The front bearings of a router spindle sit in a housing that is open towards the cutter. This part keeps their outer rings in place and helps to shut out dust. Distances run forward from the front bearing's face.

- Housing: M50 x 1 internal thread, usable from 1.5 mm to the housing's front at 7 mm.
- Outer ring: 47 mm outside; touch it only outside 42 mm.
- A locknut turns through the middle at up to 24,000 rpm: hub 32 mm across, then a 46 mm rim whose rear face is at 8.5 mm. Neither may touch.
- Cutting thrust goes into the housing's rear shoulder, not into this part.
- It is tightened before the locknut goes on, with a spanner that has two 3 mm pins, and must come off for bearing changes.
- Wood dust and metal chips.

With no cutting thrust to carry, a plain C45 ring is enough. It is turned from tube, threaded M50 x 1 and blackened.

It is 8 mm long, so it stands 1 mm proud of the housing and stops 0.5 mm short of the spinning rim. The bore is 32.6 mm for the first 7 mm. That leaves 0.3 mm a side around the hub, a long narrow gap that dust has to cross after turning the corner under the rim.

The last 1 mm opens to 42 mm, so the ring presses on the bearing's outer ring and stays clear of its seal and inner ring. Two holes 3.2 mm wide and 2.5 mm deep, on a 40 mm circle, take the spanner's pins.

The part in FreeCAD (millimetres):

```python
"""Retainer. z = 0 is its front face, towards the cutter; z runs to the rear and meets the bearing's face at z = 8."""

import FreeCAD as App
import Part
from FreeCAD import Vector
from math import cos, radians, sin

EDGE = 0.5
OUTER_ABUT = 42
LOCKNUT_HUB = 32
PIN_D = 3.2
PIN_DEPTH = 2.5
PIN_ANGLES = (90, 270)
RETAINER_D, RETAINER_L, RETAINER_LIP = 50, 8, 48.5
RETAINER_PINS, LABYRINTH = 40, 0.6


def ring_of(circle, angles, z=0):
    return [Vector(circle / 2 * cos(radians(a)), circle / 2 * sin(radians(a)), z) for a in angles]


def plain(d, z0, z1, edge=0):
    """A cylinder's outline, chamfered at both ends; a negative edge suits a bore."""
    if not edge:
        return [(d, z0), (d, z1)]
    return [(d - 2 * edge, z0), (d, z0 + abs(edge)), (d, z1 - abs(edge)), (d - 2 * edge, z1)]


def half_section(outside, inside):
    points = [Vector(d / 2, 0, z) for d, z in outside + inside[::-1]]
    return Part.Face(Part.makePolygon(points + points[:1]))


def holes(piece, places, d, depth):
    """Cuts holes in the piece: toward the rear, or toward the front if depth is negative."""
    return piece.cut([Part.makeCylinder(d / 2, abs(depth), place, Vector(0, 0, depth)) for place in places])


RETAINER_OUT = [(RETAINER_LIP - 1, 0), (RETAINER_LIP, EDGE), (RETAINER_LIP, 1), (RETAINER_D, 1.8), (RETAINER_D, RETAINER_L - 0.8), (RETAINER_LIP, RETAINER_L)]
RETAINER_IN = plain(LOCKNUT_HUB + LABYRINTH, 0, RETAINER_L - 1) + plain(OUTER_ABUT, RETAINER_L - 1, RETAINER_L)

retainer = half_section(RETAINER_OUT, RETAINER_IN).revolve(Vector(0, 0, 0), Vector(0, 0, 1), 360)
retainer = holes(retainer, ring_of(RETAINER_PINS, PIN_ANGLES), PIN_D, PIN_DEPTH)

result = retainer
Part.show(result)
```
